- Guides a bicycle chain, 6.2 mm wide, and pushes it sideways between two chainrings; the chain must come out without being parted.
- Datum: upper pin's axis, which runs fore and aft above the chain. x is forward from the seat tube's axis, y inboard, z up.
- Upper pin, 4 mm: carries a link foot from x −12.4 to 0.7.
- Lower pin, 4 mm: at y 14.2, z −14.7. It carries a link eye, a spring and its sleeve, from x −22.7 to −0.6. The coil is 13 mm across; one leg needs a surface 6.7 mm outboard of this pin, and presses it with about 85 N.
- Both pins need support at each end. They step down to 2.5 mm at the front one, and are riveted there.
- A plastic rubbing insert, 1.2 mm thick, lines the outer plate below the upper pin. Its lug snaps into a window in that plate, and its hook round the rear edge of the plate's neck.
- Large ring: up to 54 teeth (pitch radius 109.2 mm), tooth tips 26 to 28 mm below the datum near x 0. The small ring has 15 teeth fewer.
- Loads: 60 N sideways from the chain; about 200 N at each pin in a hard shift.
- Chain wear, rain, salt. 30,000 a year.

A running chain saws at whatever guides it, so the cage is steel: 1.5 mm DC01, case-hardened and nickel-chromed. At this volume a progressive die makes it from one blank with fifteen bends, pin ears included.

The plates stand 12 mm apart, centred under the upper pin. The outer one's lower edge follows an R112 arc over the large ring. The inner one hangs about 11 mm lower, to catch the chain coming up from the small ring, and has two pressed ribs.

The ears leave 0.2 mm at each side of the upper link's foot. Reliefs beside them keep the folds from tearing, and are at least 3 mm wide at the loaded lower ears. The pin holes are reamed in line after folding.

The tail folds across and closes with one M3 screw, in a drawn collar that gives 2.8 mm of thread. Undone, it lets the plates be sprung apart for the chain. The inner plate steps 2.5 mm inboard there, to sink the screw's head away from the ring.

CAD program (FreeCAD, mm):

```python
"""Cage. x is forward and y inboard from the seat tube's axis, z up; the brief's datum, the upper pin's axis, is OUTER_PIN, at y -39.5, z 57.5."""

from math import cos, radians, sin, tan
import FreeCAD as App
import Part
from FreeCAD import Vector


def polar(length, angle):
    return Vector(length * cos(radians(angle)), length * sin(radians(angle)), 0)


UP = Vector(0, 0, 1)
SPAN, SLOPE = 20.5, 46  # from the outer to the inner pivots, and the fall of that line
OUTER_PIN = Vector(-39.5, 57.5, 0)
INNER_PIN = OUTER_PIN + polar(SPAN, -SLOPE)
PIN_D = 4
RIVET_SHANK = 2.5
RIVET_PLAY = 0.1
FOOT_REAR = -12.4
FOOT_FRONT = 0.7
SHEET, BEND_R, K = 1.5, 1, 0.38
OUTER_Y, CAGE_W, BRIDGE_Z = -45.5, 12, 50.5  # inside faces, for a 6.2 mm ten-speed chain
INNER_Y = OUTER_Y + CAGE_W
NECK_REAR, NECK_FRONT, EAR_R, EAR_PLAY, RELIEF = -12.4, 2, 3.5, 0.2, 1.5
RELIEF_DEPTH, WIDE_RELIEF = 0.8, 3  # past the bends; the loaded inner ears stand between wide, round reliefs
REAR_EAR_X, REAR_EAR_FROM, REAR_EAR_TO = -22.9, 36, 43.3  # inside face and root of the inner plate's rear ear
FRONT_EAR_X, SCOOP_H, SCOOP_TO = -0.4, 5, 9  # under this ear the relief sweeps out, to spread the chain's push
RING_ARC = 112  # the outer plate follows a ring of up to 54 teeth
OUTER_LOWER = [(-66, 11.8, 30), (-27.5, 32.3, RING_ARC), (18.6, 32.3, 3), (22.3, 40.5, 2), (NECK_FRONT, 48.3, 1.5)]
OUTER_UPPER = [(NECK_REAR, 44.3, 2.5), (-46, 29.8, 200), (-81.4, 8.6, 1)]
INNER_EDGE = [(34, 38.2, 4), (33.5, 28.5, 8), (13, 21.2, 50), (-15, 20.2, 120), (-43, 15, 45), (-67.8, -0.15, 6), (-77.8, -0.15, 1.5), (-75.8, 5.2, 3),
              (-45, 24.3, 100), (-29, REAR_EAR_FROM - WIDE_RELIEF, 10)]
INNER_NECK = [(-18.5, 43, 2.5), (NECK_REAR - 1, 48.8, 1), (NECK_REAR, 49)]
NOSE_AT, NOSE_W, NOSE_BEND, INNER_NOSE_AT, INNER_NOSE_W, INNER_NOSE_BEND = (16.5, 44), 13, 20, (27.5, 24), 17, 12
LIP_AT, LIP_WAY, LIP_BEND, LIP_W, LIP_TIP = Vector(13, 43.6, 0), -9, 100, 11.5, (-1.5, 3.3)  # the nose bridge: its root, and its tip along that line
JOG_AT, JOG_WAY, JOG_BEND, JOG_W, JOG_L = Vector(-62.5, 9.8, 0), 120, 15, 12, 3  # the step that widens the tail
SINK_AT, SINK_BEND, SINK_L = (-62, 15.2), 30, 4  # a like step in the inner plate sinks the tail screw clear of the ring
TAIL_AT, TAIL_WAY, TAIL_W, TAIL_TAPER = Vector(-82, 7.8, 0), -15, 7.5, 3.5  # the tail bridge crosses square, wholly outside RING_ARC
TAIL_EYE = [(TAIL_TAPER, 0.6), (9.5, 4.9, 4), (19, 4.9, 3.9), (19, -3, 3.9), (TAIL_W + RELIEF, -3, 2),
            (TAIL_W + RELIEF, RELIEF_DEPTH, 0.7), (TAIL_W, RELIEF_DEPTH, 0.7)]  # the ear for the screw, along and up from the bridge's second fold
TAIL_SCREW = Vector(-67.2, 5, 0)
TAIL_M = 3
TAIL_HOLE = 3.4
TAIL_GAP = 0.02
COLLAR_H = 1.3  # drawn out of the inner plate for the screw's thread; only the screw's point stands out
REAR_WINDOW = [(-24.4, 32.4, 1.5), (-11.2, 34.8, 1.6), (-11.2, 41.2, 1.9), (-24.4, 35.7, 1.7)]
FRONT_WINDOW = [(-0.9, 35, 2.4), (9.3, 34.8, 2.3), (9.3, 39.2, 2.3), (-0.9, 43.6, 2.4)]
SLOTS, SLOT_W = [((-23, 22.9), (-21, 23.2)), ((-14.3, 23.8), (-8, 24.5)), ((-2.6, 24.8), (3.4, 24.9))], 3
RIBS, RIB_W, RIB_H = [((-15, 29.4), (19, 30.2)), ((-49, 16.6), (-29, 25))], 1.5, 0.7


def outline(corners):
    """A flat sheet from corners (x, y) or (x, y, radius)."""
    points, ends = [Vector(*c[:2]) for c in corners], []
    for before, point, after, corner in zip(points[-1:] + points, points, points[1:] + points[:1], corners):
        into, onward = (point - before).normalize(), (after - point).normalize()
        radius, turn = sum(corner[2:]), into.getAngle(onward)
        back = radius * tan(turn / 2)
        middle = point + (onward - into).normalize() * (radius / cos(turn / 2) - radius)
        ends.append((point - into * back, middle, point + onward * back))
    edges = []
    for (_, _, start), (a, middle, b) in zip(ends[-1:] + ends, ends):
        edges.append(Part.makeLine(start, a))
        if (b - a).Length > 1e-6:
            edges.append(Part.Arc(a, middle, b).toShape())
    return Part.Face(Part.Wire(edges)).extrude(UP * SHEET)


def allowance(angle):
    return radians(abs(angle)) * (BEND_R + K * SHEET)


def bend(start, way, width, angle):
    """A bend that begins on the line from start along way, and turns what lies left of it: its middle line and angle."""
    a = Vector(*start) + polar(allowance(angle) / 2, way + 90)
    return a - polar(0.2, way), a + polar(width + 0.2, way), angle


def moved(shape, place):
    shape.Placement = place * shape.Placement
    return shape


def folded(flat, bends, forms=()):
    """Sheet folded from its flat; each bend is listed after the one that it hangs on. forms: (solid added, solid taken)."""
    cut_up = flat
    for a, b, angle in bends:
        half = UP.cross((b - a).normalize()) * (allowance(angle) / 2)
        low = UP * -SHEET
        corners = [a - half + low, b - half + low, b + half + low, a + half + low, a - half + low]
        cut_up = cut_up.cut(Part.Face(Part.makePolygon(corners)).extrude(UP * (3 * SHEET)))
    panels, places, parts = cut_up.Solids, {}, []

    def panel_at(point):
        vertex = Part.Vertex(point)
        return min(range(len(panels)), key=lambda i: panels[i].distToShape(vertex)[0])

    for a, b, angle in bends:
        along, middle = (b - a).normalize(), (a + b) * 0.5
        half = UP.cross(along) * (allowance(angle) / 2)
        parent, child = panel_at(middle - half * 1.5), panel_at(middle + half * 1.5)
        place = places.setdefault(parent, App.Placement())
        side = 1 if angle > 0 else -1
        reach = side * (SHEET / 2 + BEND_R)  # from the middle of the sheet to the bend's axis
        pivot = middle - half + UP * (SHEET / 2 + reach)
        across = Part.makeLine(a + UP * (SHEET / 2), b + UP * (SHEET / 2)).common(flat).Edges[0]
        root = across.translated(half * -1 - UP * (SHEET / 2)).extrude(UP * SHEET)
        parts.append(moved(root.revolve(pivot, along * side, abs(angle)), place))
        turn = App.Placement(pivot, App.Rotation(along * side, abs(angle)))
        places[child] = place * turn * App.Placement(pivot * -1 - half * 2, App.Rotation())
    for i, place in places.items():
        panel = panels[i]
        for ridge, hollow in forms:
            if panels[i].distToShape(ridge)[0] < 0.01:
                panel = panel.fuse(ridge).cut(hollow)
        parts.append(moved(panel, place))
    return parts[0].fuse(parts[1:]).removeSplitter()


def step(angle, length):
    """How far a step of two bends sets the sheet off."""
    turn, radii = radians(angle), 2 * BEND_R + SHEET
    return radii * (1 - cos(turn)) + length * sin(turn)


SQUARE = allowance(90)
NECK_Z = BRIDGE_Z - BEND_R
BRIDGE_FROM = NECK_Z + SQUARE
BRIDGE_TO = BRIDGE_FROM + CAGE_W - 2 * BEND_R
MIRROR = BRIDGE_TO + SQUARE + NECK_Z
TOP_EARS = (FOOT_REAR - EAR_PLAY, FOOT_FRONT + EAR_PLAY)  # inside faces
PIN_EARS = ((OUTER_PIN, TOP_EARS[0] - SHEET), (INNER_PIN, REAR_EAR_X - SHEET))  # the rear face of each pin's rear ear
REAR_ROOT, FRONT_ROOT = REAR_EAR_X + BEND_R, FRONT_EAR_X - BEND_R
JOG, SINK = step(JOG_BEND, JOG_L), step(SINK_BEND, SINK_L)
TAIL_Y = INNER_Y + SINK  # where the ear lies on the inner plate
TAIL_ACROSS = CAGE_W + JOG + SINK - SHEET - TAIL_GAP - 2 * BEND_R
TAIL_UP = SQUARE * 2 + TAIL_ACROSS  # in the flat, from the tail's first fold to its ear


def inner(x, z, *radius):
    return (x, MIRROR - z, *radius)


def tail(along, out, *radius):
    p = TAIL_AT + polar(along, TAIL_WAY) + polar(out, TAIL_WAY - 90)
    return (p.x, p.y, *radius)


def tail_hole():
    """In the flat: the screw's hole in the ear."""
    on_ear = TAIL_SCREW - TAIL_AT
    return tail(on_ear.dot(polar(1, TAIL_WAY)), TAIL_UP + on_ear.dot(polar(1, TAIL_WAY + 90)))


def lip(along, up, *radius):
    p = LIP_AT + polar(along, LIP_WAY) + polar(up, LIP_WAY + 90)
    return inner(p.x, p.y, *radius)


def top_ear(side):
    """Corners round the front (1) or rear (-1) ear of the bridge, with its two reliefs."""
    root, middle = TOP_EARS[side > 0] - side * BEND_R, (BRIDGE_FROM + BRIDGE_TO) / 2
    tip = SQUARE + OUTER_PIN.y - BRIDGE_Z - SHEET - BEND_R + EAR_R
    half = [((NECK_FRONT if side > 0 else NECK_REAR) - root, EAR_R + RELIEF, 0), (-side * RELIEF_DEPTH, EAR_R + RELIEF, 0.7), (-side * RELIEF_DEPTH, EAR_R, 0.7), (side * tip, EAR_R, EAR_R - 0.1)]
    return [(root + x, middle - side * y, r) for x, y, r in half] + [(root + x, middle + side * y, r) for x, y, r in half[::-1]]


def cage_corners():
    reach = SQUARE + INNER_PIN.x - INNER_Y - SHEET - BEND_R + EAR_R
    top, low = INNER_PIN.y + EAR_R, INNER_PIN.y - EAR_R
    front, rear, r = FRONT_ROOT - RELIEF, REAR_ROOT + RELIEF, WIDE_RELIEF / 2 - 0.1  # the wide reliefs
    lip_root = allowance(LIP_BEND)
    lip_tip = lip_root + (CAGE_W - EAR_PLAY - BEND_R - (BEND_R + SHEET) * -cos(radians(LIP_BEND))) / sin(radians(LIP_BEND))
    tail_end = [(0, SQUARE), (TAIL_TAPER, SQUARE + TAIL_ACROSS), *[(along, TAIL_UP + up, *radius) for along, up, *radius in TAIL_EYE], (TAIL_W, -0.3)]
    front_ear = [(NECK_FRONT, top + WIDE_RELIEF), (front, top + WIDE_RELIEF, r), (front, top, r), (FRONT_ROOT + reach, top, EAR_R - 0.1),
                 (FRONT_ROOT + reach, low, EAR_R - 0.1), (front, low, r), (front, low - SCOOP_H, SCOOP_H - WIDE_RELIEF / 2), (SCOOP_TO, low - SCOOP_H, 3)]
    nose_bridge = [(0, -6, 3), (0, lip_root), (LIP_TIP[0], lip_tip, 0.8), (LIP_TIP[1], lip_tip, 0.8), (LIP_W, lip_root), (LIP_W, -1.5, 1)]
    rear_ear = [(rear, REAR_EAR_FROM - WIDE_RELIEF, r), (rear, REAR_EAR_FROM, r), (REAR_ROOT - reach, REAR_EAR_FROM, EAR_R),
                (REAR_ROOT - reach, top + 0.8, 3.2), (REAR_ROOT - SQUARE - 0.5, REAR_EAR_TO)]
    inner_plate = [inner(*c) for c in front_ear] + [lip(*c) for c in nose_bridge] + [inner(*c) for c in INNER_EDGE + rear_ear + INNER_NECK]
    return [tail(*c) for c in tail_end] + OUTER_LOWER + top_ear(1) + inner_plate + top_ear(-1) + OUTER_UPPER


def cage_bends():
    middle, neck, sink = (BRIDGE_FROM + BRIDGE_TO) / 2, NECK_FRONT - NECK_REAR, Vector(*inner(*SINK_AT))
    return [
        bend(NOSE_AT, -90, NOSE_W, -NOSE_BEND),
        bend(JOG_AT, JOG_WAY, JOG_W, JOG_BEND),
        bend(JOG_AT + polar(allowance(JOG_BEND) + JOG_L, JOG_WAY + 90), JOG_WAY, JOG_W, -JOG_BEND),
        bend(tail(TAIL_W, 0), TAIL_WAY + 180, TAIL_W, -90),
        bend(tail(TAIL_W, TAIL_UP - SQUARE), TAIL_WAY + 180, TAIL_W - TAIL_TAPER, -90),
        bend((NECK_REAR, NECK_Z), 0, neck, -90),
        bend((TOP_EARS[0] + BEND_R, middle - EAR_R), 90, 2 * EAR_R, 90),
        bend((TOP_EARS[1] - BEND_R, middle + EAR_R), -90, 2 * EAR_R, 90),
        bend((NECK_REAR, BRIDGE_TO), 0, neck, -90),
        bend(inner(REAR_ROOT, REAR_EAR_TO), 90, REAR_EAR_TO - REAR_EAR_FROM, 90),
        bend(inner(FRONT_ROOT, INNER_PIN.y - EAR_R), -90, 2 * EAR_R, 90),
        bend(lip(LIP_W, 0), 180 - LIP_WAY, LIP_W, -LIP_BEND),
        bend(inner(*INNER_NOSE_AT), -90, INNER_NOSE_W, -INNER_NOSE_BEND),
        bend(sink, 180 - JOG_WAY, JOG_W, SINK_BEND),
        bend(sink + polar(allowance(SINK_BEND) + SINK_L, 270 - JOG_WAY), 180 - JOG_WAY, JOG_W, -SINK_BEND)]


def between(a, b):
    """Two points of the inner plate, in the flat, with the directions from a to b and to the left of that."""
    a, b = Vector(*inner(*a)), Vector(*inner(*b))
    along = (b - a).normalize()
    return a, b, along, UP.cross(along)


def slot(a, b):
    a, b, along, left = between(a, b)
    r = SLOT_W / 2
    edges = [
        Part.makeLine(a - left * r, b - left * r),
        Part.Arc(b - left * r, b + along * r, b + left * r).toShape(),
        Part.makeLine(b + left * r, a + left * r),
        Part.Arc(a + left * r, a - along * r, a - left * r).toShape()]
    return Part.Face(Part.Wire(edges)).extrude(UP * SHEET)


def rib(a, b):
    """A rib pressed toward the chain: the ridge, and the hollow behind it."""
    a, b, along, left = between(a, b)
    a, b = a + along * (RIB_W / 2), b - along * (RIB_W / 2)  # the axes of the round ends
    root, crest, down = left * (RIB_W / 2 + RIB_H), left * (RIB_W / 2), UP * -RIB_H
    section = Part.makePolygon([a - root, a + root, a + crest + down, a - crest + down, a - root])
    bar, ends = Part.Face(section).extrude(b - a), []
    for p, side in ((a, 1), (b, -1)):
        half = Part.makePolygon([p, p + root * side, p + crest * side + down, p + down, p])
        ends.append(Part.Face(half).revolve(p, UP, 180))
    ridge = bar.fuse(ends).removeSplitter()
    return ridge, ridge.translated(UP * SHEET)


def cage_flat():
    flat = outline(cage_corners())
    for window in (REAR_WINDOW, FRONT_WINDOW):
        flat = flat.cut(outline(window))
    for ends in SLOTS:
        flat = flat.cut(slot(*ends))
    return flat.cut(Part.makeCylinder(TAIL_HOLE / 2, SHEET, Vector(*tail_hole())))


cage = folded(cage_flat(), cage_bends(), [rib(*ends) for ends in RIBS])
cage = cage.rotated(Vector(0, 0, 0), Vector(1, 0, 0), 90).translated(Vector(0, OUTER_Y, 0))
for pin, rear in PIN_EARS:
    forward = Vector(1, 0, 0)
    cage = cage.cut(Part.makeCylinder(PIN_D / 2, 2 * (SHEET + 1), Vector(rear - SHEET - 1, pin.x, pin.y), forward))
    cage = cage.cut(Part.makeCylinder((RIVET_SHANK + RIVET_PLAY) / 2, 30, Vector(rear, pin.x, pin.y), forward))
screw, inboard = Vector(TAIL_SCREW.x, TAIL_Y, TAIL_SCREW.y), Vector(0, 1, 0)
cage = cage.fuse(Part.makeCylinder((TAIL_M + SHEET) / 2, SHEET + COLLAR_H, screw, inboard))
cage = cage.cut(Part.makeCylinder(TAIL_M / 2, SHEET + COLLAR_H, screw, inboard))

result = cage.removeSplitter()
Part.show(result)
```
